Students must be able to watch the plasma through the door of our sputter coater. Please specify the pane.

It lies in a round recess, 120.6 mm across, in a steel flange with a 102 mm bore. In the floor of the recess is an O-ring of 108 × 3 mm, on a mean radius of 55.5 mm, in a groove that reaches out to radius 57.4. In front come a soft washer and a screwed ring, both open to at least 106 mm. The ring will be cut to suit the pane's thickness.

One side sees high vacuum and the other room air, so the load is 0.1 N/mm² over the sealed area, applied at every run. A heated stage at up to 500 °C shines on it from inside. Keep the tensile stress under 7 MPa. The inner face must seal as supplied. 40 a year, plus spares.

Air pressure decides the thickness. A round pane that rests freely at the seal's radius sees about 1.2 × 0.1 × 55.5² / t². At 8 mm that is 5.8 MPa, inside the limit of 7. At 7 mm it would be 7.5 MPa, so 8 mm it is.

The diameter is 120 mm. That leaves 0.3 mm all round in the recess, so the steel can't pinch the edge, and the pane still reaches 2.6 mm past the seal's groove.

Borosilicate 3.3 expands little when warmed, so heat from the stage strains it less than it would window glass. It is cut from plate that is already polished. The O-ring can then seal on the face as it comes, and the view is clear without further work.

The disc has no holes or steps, because each would concentrate stress in a brittle material. The screwed ring does the holding.

The edge is ground, and each rim has a 0.5 mm chamfer. Sharp rims can cut the hands of whoever fits the pane, and a chip from the cutting can start a crack under the air's load. The flat face still reaches 2.1 mm past the seal's groove.

CAD program (build123d, mm):

```python
"""Window glass."""

from build123d import *

GLASS_D = 120
GLASS_T = 8
RIM_CHAMFER = 0.5
MIDDLE = [(0, 0)]
CUT = Mode.SUBTRACT


def rod(d, z0, z1, points=MIDDLE, on=Plane.XY, mode=Mode.ADD):
    with BuildSketch(on.offset(z0)) as sketch:
        with Locations(*points):
            Circle(d / 2)
    extrude(sketch.sketch, z1 - z0, dir=on.z_dir, mode=mode)


def bore(d, z0, z1, points=MIDDLE, on=Plane.XY):
    rod(d, z0, z1, points, on, CUT)


outside = GLASS_D
inside = 0
z0 = 0
z1 = GLASS_T

with BuildPart() as part:
    rod(outside, z0, z1)
    chamfer(part.edges().filter_by(GeomType.CIRCLE), RIM_CHAMFER)  # Both rims; the edge is ground
    if inside:
        bore(inside, z0, z1)

result = part.part
```
